A gearbox's input hub has a 19 H6 bore, and this piece lets it grip an 11 mm motor shaft. Take z = 0 at the hub's open end, with z towards the motor. The hub is slit for 16.5 mm from that end, and a clamp ring of 22 mm bore squeezes it from z = -13 to +1; nothing may stand out past z = 1. The motor's shaft reaches in to z = -21.5. The grip passes up to 36 N m at 7,000 rpm, and any run-out here shakes the sun gear. The customer slides the motor in by hand, so the piece must not be pushed down the bore. The yearly need is 2,000; other shaft sizes will get their own.

Run-out matters most, so outside and bore are turned and reamed in one chucking, from C45. The outside is 18.99 mm, a hand fit in the hub, and the bore 11 H7.

That makes a 4 mm wall, which as a closed tube would take up much of the clamp's force before it touched the shaft. One 1.5 mm slit along the whole length lets it close; it is fitted in line with a slit in the hub, so both close together.

The body is 16 mm long. It fills the whole clamped stretch and ends 0.5 mm short of the hub's slit, where the hub still gives. A rim, 21.5 mm across and 1 mm thick, stops on the hub's end, so a motor shaft can't push the sleeve in. The rim fits inside the clamp ring's 22 mm bore and ends flush with it at z = 1. Chamfers lead the sleeve into the hub and the shaft into the sleeve.

The part in build123d (millimetres):

```python
"""Reducing sleeve. Its rim, from z = 0, stops on the hub's end; its slit lies in line with the hub's."""

from build123d import *

LEAD = 0.5  # lead-in of seats and bores
SNUG = 0.01
HUB_BORE = 19
SLIT_W = 1.5
MOTOR_SHAFT_D = 11  # the 87 mm stepper's shaft, 11 x 27; other shafts take another sleeve
SLEEVE_L, SLEEVE_RIM_D, SLEEVE_RIM_T = 16, 21.5, 1  # the rim lies sunk in the clamp ring


def half_section(*steps):
    """Half section of a turned piece, from (diameter, z) corners."""
    with BuildSketch(Plane.XZ) as section:
        with BuildLine():
            Polyline([(d / 2, z) for d, z in steps], close=True)
        make_face()
    return section.sketch


def rims(builder, *corners):
    """The round edges of a turned piece at these (diameter, z) corners."""
    circles = builder.edges().filter_by(GeomType.CIRCLE)
    return [e for e in circles for d, z in corners if abs(2 * e.radius - d) < 1e-3 and (e.arc_center - Vector(0, 0, z)).length < 1e-3]


SLEEVE_D = HUB_BORE - SNUG

with BuildPart() as sleeve:
    revolve(half_section(
        (MOTOR_SHAFT_D, -SLEEVE_L), (SLEEVE_D, -SLEEVE_L), (SLEEVE_D, 0), (SLEEVE_RIM_D, 0),
        (SLEEVE_RIM_D, SLEEVE_RIM_T), (MOTOR_SHAFT_D, SLEEVE_RIM_T)), Axis.Z)
    chamfer(rims(sleeve, (SLEEVE_D, -SLEEVE_L), (MOTOR_SHAFT_D, SLEEVE_RIM_T)), LEAD)
    Box(SLIT_W, SLEEVE_RIM_D, 3 * SLEEVE_L, align=(Align.CENTER, Align.MIN, Align.CENTER), mode=Mode.SUBTRACT)

result = sleeve.part
```
